Needed: 800 a year, two per robot, to close the left and right sides of a robot's upper arm. Behind one runs a toothed belt, behind the other a bundle of cables.

Datum: the elbow pivot on the arm's flat side face, x toward the shoulder.
- The face's outline is radius 60 mm round the datum and 37 mm round x = 114.7, joined by tangents.
- M4 threads at (-53, 0), (50, ±44.5) and (123, ±30.5).
- The belt drive stands 16.5 mm out of the face, the cable bundle 18.5 mm, both near the centre line and between x = -16 and x = 129.
- On the belt side a bearing housing's flange, 104 mm across and centred on the datum, stands 3 mm out of the face. It has a round notch of 20 mm diameter at (-53, 0), which leaves room for a boss round that screw.
- A 2 mm foam gasket is to be held at 1.4 mm.
- Users want M4 threads on the outside for clamping their own cables. These must not leak.
- The robot is hosed down with cleaners and must meet IP67.

The cable bundle decides the depth. A crown 24 mm above the rim with a 3.5 mm wall leaves 21.9 mm inside, gasket gap included, so the bundle has more than 3 mm to spare and the belt drive more. The crown is arched across at 150 mm radius.

Everything is symmetrical about the centre line, so one part fits both sides and one sand pattern covers the year. A356 suits the thin wall.

The five screws sit in 12 mm wide pockets that open through the side of the cover. Water runs out, and the screws need pass only 8 mm of metal above the rim. A boss behind each pocket keeps the inside closed. Lands of 7 mm diameter, 1.4 mm proud of the rim, stop the gasket from being crushed.

Three raised pads carry two M4 threads each. The metal under them is thickened to 11 mm, so the 6 mm threads stay blind. Under the pad that crosses the centre line this leaves only 15.9 mm above the arm's face, but that pad lies beyond x = -20, more than 4 mm past the end of the belt drive and clear of the bundle.

CAD program (CadQuery, mm):

```python
"""Arm cover. x and y are the brief's; z = 0 is the rim, 1.4 mm out from the arm's face, and z points outward."""

import math
import cadquery as cq

LEFT, RIGHT = 1, -1
SIDES = (LEFT, RIGHT)
STOCK = 2
PRINT = 12
COVER_WALL = 3.5
GASKET = 1.4
LAND = 7
RIM_STOCK = STOCK + GASKET
PITCH = {3: 0.5, 4: 0.7, 5: 0.8, 6: 1, 8: 1.25, 10: 1}  # M10 is a fine thread
CLEAR = {3: 3.4, 4: 4.5, 5: 5.5, 6: 6.6, 8: 9}
NOTCH, SCREW_BOSS = 12, 9  # width of a cover's screw pocket, radius of the boss behind it
FOOT = 200
PAD_W = 13
PAD_RISE = 1.5
FORK_R = 60
FORK_LOBE_R = 37
ARM_COVER_RISE, ARM_COVER_CROWN, ARM_COVER_SEAT = 24, 150, 8
ARM_PADS = [((-26, -15), (-26, 15)), ((80, 33), (106, 28.5)), ((80, -33), (106, -28.5))]
BELT = {"J3": (3, 312, 25, 30)}  # pitch, length, motor teeth, input teeth


def pitch_d(pitch, teeth):
    return pitch * teeth / math.pi


def centres(axis):
    """Centre distance that the stock belt of this axis gives."""
    pitch, length, motor_teeth, input_teeth = BELT[axis]
    free = length - pitch * (motor_teeth + input_teeth) / 2
    return (free + math.sqrt(free**2 - 2 * pitch_d(pitch, input_teeth - motor_teeth) ** 2)) / 4


def both(*points):
    """Points and their images across the x axis."""
    return [(x, side * y) for x, y in points for side in (SIDES if y else (1,))]


def outline(z, inset=0):
    """The teardrop that tangents and arcs enclose round the two circles of the fork, at height z."""
    length, big, small = centres("J3"), FORK_R - inset, FORK_LOBE_R - inset
    c = (big - small) / length
    s = math.sqrt(1 - c**2)
    return (
        cq.Workplane(origin=(0, 0, z))
        .moveTo(length + small * c, -small * s)
        .threePointArc((length + small, 0), (length + small * c, small * s))
        .lineTo(big * c, big * s)
        .threePointArc((-big, 0), (big * c, -big * s))
        .close()
    )


def obround(a, b, width, z):
    """A slot outline round two points, at height z."""
    angle = math.degrees(math.atan2(b[1] - a[1], b[0] - a[0]))
    middle = ((a[0] + b[0]) / 2, (a[1] + b[1]) / 2, z)
    return cq.Workplane(origin=middle).slot2D(math.dist(a, b) + width, width, angle)


ARM_SCREWS = both((-53, 0), (50, 44.5), (123, 30.5))


def crowned(rise, crown, edge, inset=0):
    """A teardrop with drafted sides and a top that is arched across it; with an inset, the room under it."""
    start = -RIM_STOCK - inset / 2
    arch = cq.Workplane("YZ", origin=(-200, 0, rise - crown)).circle(crown - inset).extrude(400)
    body = outline(start, inset).extrude(rise + 5 - start, taper=3).intersect(arch)
    return body.faces("%CYLINDER").edges().fillet(edge)


def raised_pad(a, b, rise, crown):
    """A flat pad between two holes on an arched cover."""
    return obround(a, b, PAD_W + 1.5, pad_top(a, b, rise, crown) - 7).extrude(7, taper=8)


def pad_top(a, b, rise, crown):
    return round(rise + PAD_RISE - ((a[1] + b[1]) / 2) ** 2 / (2 * crown) * 0.8, 1)


def outward(point, reach):
    """From a screw out through the nearest side of its cover."""
    x, y = point
    return point, ((x, y + math.copysign(reach, y)) if y else (x - reach, y))


skin = crowned(ARM_COVER_RISE, ARM_COVER_CROWN, 6)
for a, b in ARM_PADS:
    skin = skin.union(raised_pad(a, b, ARM_COVER_RISE, ARM_COVER_CROWN))

room = crowned(ARM_COVER_RISE, ARM_COVER_CROWN, 3, COVER_WALL)
for point in ARM_SCREWS:
    boss = obround(*outward(point, 12), 2 * SCREW_BOSS + 2, ARM_COVER_RISE)
    room = room.cut(boss.extrude(-ARM_COVER_RISE - PRINT / 2, taper=3))
for a, b in ARM_PADS:
    floor = pad_top(a, b, ARM_COVER_RISE, ARM_COVER_CROWN) - 11
    room = room.cut(obround(a, b, 11, ARM_COVER_RISE).extrude(floor - ARM_COVER_RISE, taper=4))

part = skin.cut(room)

# lands
part = part.cut(cq.Workplane(origin=(0, 0, -GASKET)).circle(1.5 * FOOT).extrude(-STOCK - 0.5))

# gasket face
part = part.cut(
    cq.Workplane(origin=(0, 0, -GASKET))
    .circle(1.5 * FOOT)
    .pushPoints(ARM_SCREWS)
    .circle(LAND / 2)
    .extrude(GASKET)
)

# screw holes
part = part.cut(
    cq.Workplane(origin=(0, 0, -GASKET))
    .pushPoints(ARM_SCREWS)
    .circle(CLEAR[4] / 2)
    .extrude(GASKET + ARM_COVER_SEAT + 0.5)
)

# screw pockets
for point in ARM_SCREWS:
    part = part.cut(
        obround(*outward(point, 8), NOTCH, ARM_COVER_SEAT).extrude(ARM_COVER_RISE - ARM_COVER_SEAT + 1)
    )

# cable pads
for a, b in ARM_PADS:
    top = pad_top(a, b, ARM_COVER_RISE, ARM_COVER_CROWN)
    part = (
        part.copyWorkplane(cq.Workplane(origin=(0, 0, top)))
        .pushPoints([a, b])
        .cboreHole(4 - PITCH[4], 4, 6, depth=6 + 2 * PITCH[4])
    )

result = part
```
